- Supports one end of a glass laser tube above a cross bar; two saddles per tube. 320 a year.
- Datum: the tube's axis.
- The tube is 80 mm in diameter and weighs 3.4 kg. It wears a rubber liner 3 mm thick, whose lips hold a seat 15 mm wide.
- The bar's top is 54 mm below the axis, with M6 threads at 56 mm to each side.
- A bought two-hole clip closes over the tube, with its holes on the same lines. The same M6 x 70 screws must hold clip and saddle.
- Neighbouring tubes lie 200 mm apart.
- Vibration from driving; dry.

The liner's lips want a 15 mm seat, so I cut the saddle from 15 mm plate of 6061 and stand it on edge. The laser makes the half-round and the outline in one pass, which suits 320 pieces without a tool.

The half-round has a radius of 43 mm: 40 mm for the tube and 3 mm for the rubber. With the base 54 mm below the axis, 11 mm of metal remains under the tube; half a tube weighs 17 N, so strength is no question.

Width is 126 mm, 7 mm past each screw line. Afterwards a jig guides two 6.6 mm drills down through the full 54 mm height. One long screw on each side then clamps clip, saddle and bar together, and a tube can be changed by removing two screws at each end.

CAD program (OpenSCAD, mm):

```openscad
// Tube saddle.

$fn = 192;

CLEAR_6 = 6.6;
SIDES = [-1, 1];
BEAM_H = 42;
BASE_T = 12;
LASER_D = 80;
SADDLE_T = 15;
SADDLE_SCREW = 56;
LINER_T = 3;

SADDLE_H = BASE_T + BEAM_H;
eps = 0.01;

module saddle_profile() {
    width = 2 * SADDLE_SCREW + 14;
    difference() {
        translate([-width / 2, -SADDLE_H])
            square([width, SADDLE_H]);
        circle(r = LASER_D / 2 + LINER_T);
    }
}

module saddle() {
    difference() {
        rotate([90, 0, 90])
            linear_extrude(height = SADDLE_T, center = true)
                saddle_profile();
        for (s = SIDES)
            translate([0, s * SADDLE_SCREW, -SADDLE_H - eps])
                cylinder(d = CLEAR_6, h = SADDLE_H + 2 * eps);
    }
}

saddle();
```
